The front end of a 20 mm air cylinder must be closed, and the rod guided there. Depths are from the cylinder's front face.

- Cylinder: 22 mm mouth to 8.6 mm deep, then the 20 mm bore.
- A 2 mm retaining washer sits against a circlip, with its inner face at 5.6 mm. Its 14.9 mm lip reaches 0.6 mm further in and centres in this part.
- Rod: 9.94 mm, ground stainless steel. Nothing else guides it.
- Rod seal: 10 x 15 x 3 mm, fitted from the front. Bore seal: O-ring 17 x 1.5 mm.
- At 27 mm the piston's urethane ring, 16 mm across, must meet this part. The blow is about 900 N (estimate).
- A 3.5 mm air passage crosses the bore at 27.5 mm and must stay open.
- Pressure 0.7 MPa, proof 1.05 MPa; 8,000 a year.

With nothing else to guide the rod, I use all the length there is: 21.4 mm, of which about 17 mm is bearing. The bore is honed, hard anodised and polished, so the greased rod runs directly in the aluminium and needs no bush.

The body is 19.9 mm across and fits the cylinder's bore. A 21.8 mm flange sits in the mouth and stops 0.1 mm short of its shoulder, so the circlip can always snap home. The blow at the end of the stroke goes through washer and circlip.

The rear 1.8 mm is turned down to a 15 mm nose. It takes the urethane ring, and air from the passage flows round it. The O-ring groove is 17.6 mm across, which squeezes the 1.5 mm cord to 1.2 mm, or by 20%. In front, a 15 mm pocket, 4 mm deep, holds the rod seal and the washer's lip.

CAD program (CadQuery, mm):

```python
"""Rod cover.

Z = 0 is the nose's end face, 27 mm deep in the cylinder, and Z points to the cylinder's front.
Sizes whose names end in _X count from the cylinder's rear face."""

import cadquery as cq

LEAD_IN = 0.3
STROKE = 30
BORE = 20
ROD_D = 10
BODY_L = 81.5
MOUTH_D = 22                                    # bore mouths, for DIN 472 22 x 1 circlips
FRONT_CLIP = 3.6
FRONT_MOUTH = 8.6
ORING_GROOVE_D = 17.6
ORING_GROOVE_W = 2
FLANGE_D = MOUTH_D - 0.2
SPIGOT_D = BORE - 0.1
FLANGE_PLAY = 0.1                               # from the bore's shoulder, so that the circlip always goes home
PISTON_X = 11.5 + STROKE
PISTON_L = 9
PISTON_PLATE_T = 2
SHOULDER_X = PISTON_X + PISTON_L + PISTON_PLATE_T
ROD_BUMPER_T = 2
COVER_X = SHOULDER_X + ROD_BUMPER_T
SUPPORT_T = 2
SUPPORT_X = BODY_L - FRONT_CLIP - SUPPORT_T
COVER_L, COVER_FLANGE = SUPPORT_X - COVER_X, BODY_L - FRONT_MOUTH + FLANGE_PLAY - COVER_X
COVER_NOSE_D, COVER_NOSE, COVER_GROOVE = 15, 1.8, 4
ROD_SEAL_D = 15
ROD_SEAL_POCKET = 4


def ring_groove(d, z, width):
    """An outside groove down to the diameter d, from z upward."""
    return cq.Workplane("XY", origin=(0, 0, z)).circle(MOUTH_D).circle(d / 2).extrude(width)


spigot = (
    cq.Workplane("XY", origin=(0, 0, COVER_NOSE))
    .circle(SPIGOT_D / 2)
    .extrude(COVER_L - COVER_NOSE)
    .faces("<Z").edges().chamfer(LEAD_IN)
)
flange = (
    cq.Workplane("XY", origin=(0, 0, COVER_FLANGE))
    .circle(FLANGE_D / 2)
    .extrude(COVER_L - COVER_FLANGE)
)

cover = (
    cq.Workplane("XY")
    .circle(COVER_NOSE_D / 2)                   # air from the front port flows round the nose
    .extrude(COVER_L)
    .union(spigot)
    .union(flange)
    .cut(ring_groove(ORING_GROOVE_D, COVER_GROOVE, ORING_GROOVE_W))
    .faces(">Z").workplane(origin=(0, 0, COVER_L))
    .cboreHole(ROD_D, ROD_SEAL_D, ROD_SEAL_POCKET)
    .faces(">Z").edges().chamfer(LEAD_IN)
    .faces("<Z").edges(cq.selectors.RadiusNthSelector(0)).chamfer(LEAD_IN)
)

result = cover
```
